Each of two lifting chains ends in an M12 threaded anchor and needs a firm hold on the fork carriage. You are designing that hold, 120 a year.

Datum is the anchor's axis at mid height of the hold. The carriage's lower bar has a flat, upright rear face 55 mm toward the forks, from 27 mm below the datum to 30 mm above. The anchor's thread runs from 65 mm below to 40 mm above. It gets a nut 10.8 mm high on either side, and at least 8 mm of thread must stay free above the upper one, to draw the anchor down as the chain stretches. As the carriage sinks, the lift cylinder's foot passes 30 mm to one side of the axis. The chain pulls upward with 5.6 kN at rated load, many times an hour. The carriage is a painted weldment that works indoors.

The chain pulls 55 mm away from the bar, so this is a short cantilever. I take a solid block of S355, 75 x 50 x 40 mm, sawn from flat bar and welded on by its end.

At the weld the moment is 5,640 N x 55 mm = 310 N m. The section of 50 x 40 has 13,300 mm³, so the stress is 23 MPa. That is low on purpose: the weld sees every lift, and a broken one throws the whole load on the other chain. A thin lug with a gusset would save steel but add two welds.

The 40 mm height fits the bar's 57 mm flat and leaves 7 mm below and 10 mm above for the fillets. Half the width is 25 mm, 5 mm clear of the cylinder's foot.

A plain 13 mm hole takes the anchor, with 13.5 mm of steel behind it. Above the upper nut 9 mm of thread remain for taking up stretch. The block has no hand and fits both chains.

The part in FreeCAD (millimetres):

```python
"""Carriage anchor lug."""

import FreeCAD as App
import Part
from FreeCAD import Vector

RAM_X = 35
CHAIN_D = 14
SHEAVE_TREAD = 76
CHAIN_R = (SHEAVE_TREAD + CHAIN_D) / 2
ANCHOR_LUG_T = 20
ANCHOR_HOLE = 13
CARRIAGE_LUG_W, CARRIAGE_LUG_T, ANCHOR_EDGE = 50, 40, 20
FORK_FACE = 200
FORK_T = 35
BAR_FACE = FORK_FACE - FORK_T
BAR_T = 30
BAR_BACK = BAR_FACE - BAR_T


def block(xs, ys, zs):
    return Part.makeBox(xs[1] - xs[0], ys[1] - ys[0], zs[1] - zs[0], Vector(xs[0], ys[0], zs[0]))


def drill(shape, places, d, depth=60.0, start=0.0):
    """Holes down the -z of each place."""
    hole = Part.makeCylinder(d / 2, depth, Vector(0, 0, -start - depth))
    return shape.cut([hole.transformed(p.toMatrix()) for p in places])


def make_carriage_anchor_lug():  # each chain's 5.6 kN bends it to 23 MPa at its weld
    lug = block((-ANCHOR_EDGE, BAR_BACK - RAM_X - CHAIN_R), (-CARRIAGE_LUG_W / 2, CARRIAGE_LUG_W / 2), (ANCHOR_LUG_T - CARRIAGE_LUG_T, ANCHOR_LUG_T))
    return drill(lug, [App.Placement(Vector(0, 0, ANCHOR_LUG_T), App.Rotation())], ANCHOR_HOLE)


result = make_carriage_anchor_lug()
Part.show(result)
```
